- Job: a thumb pushes this part sideways to unlock a server power supply from its bay, with up to 25 N.
- Datum: x from the module's middle, y back from its face, z from its underside.
- Carried by a spring strip whose front surface lies at y 8. It has M3 clearance holes at x 52, z 46 and at x 53.8, z 83.
- Motion: 5° about an upright axis at x 65.1, y 62, toward the left.
- On the way to the strip it passes a guide at y 1 to 3 with slots 8.2 mm high, centred at z 46 and 83, whose right ends at x 57.6 stop it at rest. A wall at y 6 stops it after 4.9 mm.
- Left of x 42, the front plate's face lies at y 0.
- A handle spans it: keep within z 18 to 104 and in front no further than y -24.
- Easy to spot, flame-retardant V-0, moulded without slides. 60,000 a year.

Technicians look for colour, so the pad is moulded in dark red PC-ABS V0. It is a bar 13 mm wide and 80.5 mm high, with a thumb tab at the top that reaches y -19.5. The tab is hollow with 1.8 mm walls, to avoid sink marks.

The bar's back stands at y -2.6. Swinging 5° brings its left edge 2 mm nearer the front plate, so 0.6 mm remains.

Two 7.6 mm posts run through the slots to the strip. They carry the pad and also meet the stops. An M3 screw from the front clamps the lower post; a tapping screw from behind holds the upper one. Two fixings keep the pad from turning.

The M3 hole lies 1.8 mm off the lower post's centre and would leave a 0.2 mm skin, so the post is open on that side. Everything draws from one parting at the back, with 0.6° of draft.

The part in CadQuery (millimetres):

```python
"""Release pad. Its x runs from the pad's own middle, which lies at the module's x 51.5."""

import cadquery as cq

CLEAR = 3.4
DRAFT = 0.6
PAD_X, PAD_W, PAD_Z0, PAD_Z1, PAD_BACK, PAD_FACE = 51.5, 13, 20.5, 101, -2.6, -4.9
TAB_OUT, TAB_H, PAD_WALL = 19.5, 14, 1.8
POST_X, POSTS, POST_D = 53.8, (46, 83), 7.6
PAD_SCREW_X = 52
LEAF_Y = 8


def front(y):
    """The x, z plane at y, facing forward."""
    return cq.Workplane("XZ", origin=(0, y, 0))


def plate(inset, depth):
    """The pad's rounded outline, less an inset, drafted forward from its back."""
    outline = (
        cq.Sketch()
        .rect(PAD_W - 2 * inset, PAD_Z1 - PAD_Z0 - 2 * inset)
        .vertices()
        .fillet(2.4 - inset)
    )
    return (
        front(PAD_BACK)
        .center(0, (PAD_Z0 + PAD_Z1) / 2)
        .placeSketch(outline)
        .extrude(depth, taper=DRAFT)
    )


def tab(inset):
    """The pad's thumb tab, or with an inset the room inside it."""
    top, out = PAD_Z1 - inset, TAB_OUT - inset
    side = (
        cq.Sketch()
        .polygon([
            (PAD_BACK, top + 0.5),
            (-out, top - 3),
            (-out, PAD_Z1 - 9 + inset),
            (PAD_BACK, PAD_Z1 - TAB_H + inset),
            (PAD_BACK, top + 0.5),
        ])
        .vertices("<X")
        .fillet(2.4 - inset)
    )
    form = cq.Workplane("YZ").placeSketch(side).extrude(PAD_W, both=True)
    return form.intersect(plate(inset, TAB_OUT))


x = POST_X - PAD_X
pad = plate(0, PAD_BACK - PAD_FACE).faces("<Y").edges().fillet(1)
pad = pad.union(tab(0)).cut(tab(PAD_WALL))

# posts that pass the guide and carry it on the leaf
posts = (
    cq.Workplane("ZX", origin=(0, PAD_BACK, 0))
    .pushPoints([(z, x) for z in POSTS])
    .circle(POST_D / 2)
    .extrude(LEAF_Y - PAD_BACK, taper=DRAFT)
)
pad = pad.union(posts)

for at, start, d in (((PAD_SCREW_X - PAD_X, POSTS[0]), PAD_FACE, CLEAR), ((x, POSTS[1]), PAD_BACK, 2.2)):
    pad = pad.cut(
        front(LEAF_Y).moveTo(*at).circle(d / 2 + 0.1).extrude(LEAF_Y - start, taper=DRAFT)
    )

# the lower post is open on the screw's side
pad = pad.cut(
    front(LEAF_Y)
    .moveTo(PAD_SCREW_X - PAD_X - POST_D / 4, POSTS[0])
    .rect(POST_D / 2, CLEAR - 0.2)
    .extrude(LEAF_Y - PAD_BACK, taper=DRAFT)
)

result = pad
```
